Datum: board centre, top face; sizes in mm.
- Carries a flat two-piece metal heater in a vacuum pack, keeps it flat, and lets a gloved hand slide it off over one edge.
- The heater is 325 across, 1 thick, and weighs 12 N. Its outer ring must be gripped from below once it overhangs.
- The heater's openings, where air gets trapped under the film: 25 diameter at the centre; 9 diameter at (±22.5, 24.8), (±24, −51.1), (±25.5, 75.3), (±27, −98.9), (±30.5, 121.7); 3.4 diameter at x ±9.5, y −125, −141, 148, 157.
- Below: a polypropylene base sheet, 370 square, welded to the board by one spot under each corner, so that air from the vents can escape between the two. Its outer 8 must stay free for sealing.
- Above: 0.15 polypropylene film, drawn tight over the board's edges by 1 bar.
- Clean-room washed, never heated. 200 a year.

Nothing may stand above the top face, or the heater couldn't slide off. So the board is a plain flat sheet without rims or pegs, and the film alone holds the heater in place.

I make it 350 mm square, which leaves 12.5 mm round the heater and 10 mm of base sheet free. Its 3 mm thickness lifts the heater above the base's border, so the ring slides out over the seal until its edge can be caught from below.

Trapped air would keep the film from pressing the metal down. A 3 mm vent therefore lies under each of the 18 small openings, and a 5 mm one at the centre. With the heater centred, even the vent under a 3.4 mm bolt hole stays inside the opening, so the metal round it is fully supported.

Polypropylene welds to the base sheet and washes clean. Laser cutting makes outline and vents in one set-up. The 5 mm corner radii keep the stretched film from being pierced.

The part in FreeCAD (millimetres):

```python
"""Backing board. Keeps the heater flat; nothing stands above its face, and its vents let the air out from under the film.

The origin is at the board's centre on its underside, so the brief's datum, the top face, is at z = BOARD_T.
"""

import FreeCAD as App
import Part
from FreeCAD import Vector
import math

BOLT_X = 9.5
TRACKS = 6
TRACK = 19
SLOT = 4
PITCH = TRACK + SLOT
HUB_R = 12.5  # radius of the heater's centre opening
TURN_R = TRACK + SLOT / 2
TURNS_X = (22.5, 24, 25.5, 27, 30.5)  # centre line to the middle of each 9 mm opening in the heater
PAD_BOLTS_Y = (-125, -141)
TAB_BOLTS_Y = (148, 157)
BOARD = 350
BOARD_T = 3
BOARD_R = 5
HUB_VENT = 5
VENT = 3
SLOT_RADII = [HUB_R + TURN_R + i * PITCH for i in range(TRACKS - 1)]
TURNS = [(x, (-1) ** i * math.sqrt(r**2 - x**2)) for i, (x, r) in enumerate(zip(TURNS_X, SLOT_RADII))]
RIGHT_VENTS = TURNS + [(BOLT_X, y) for y in PAD_BOLTS_Y + TAB_BOLTS_Y]
VENTS = [(side * x, y) for side in (-1, 1) for x, y in RIGHT_VENTS]

board = Part.makeBox(BOARD, BOARD, BOARD_T, Vector(-BOARD / 2, -BOARD / 2, 0))
corners = [e for e in board.Edges if abs(e.Length - BOARD_T) < 1e-6]
board = board.makeFillet(BOARD_R, corners)

holes = [Part.makeCylinder(HUB_VENT / 2, BOARD_T)]
holes += [Part.makeCylinder(VENT / 2, BOARD_T, Vector(x, y, 0)) for x, y in VENTS]
board = board.cut(holes)

result = board
Part.show(result)
```
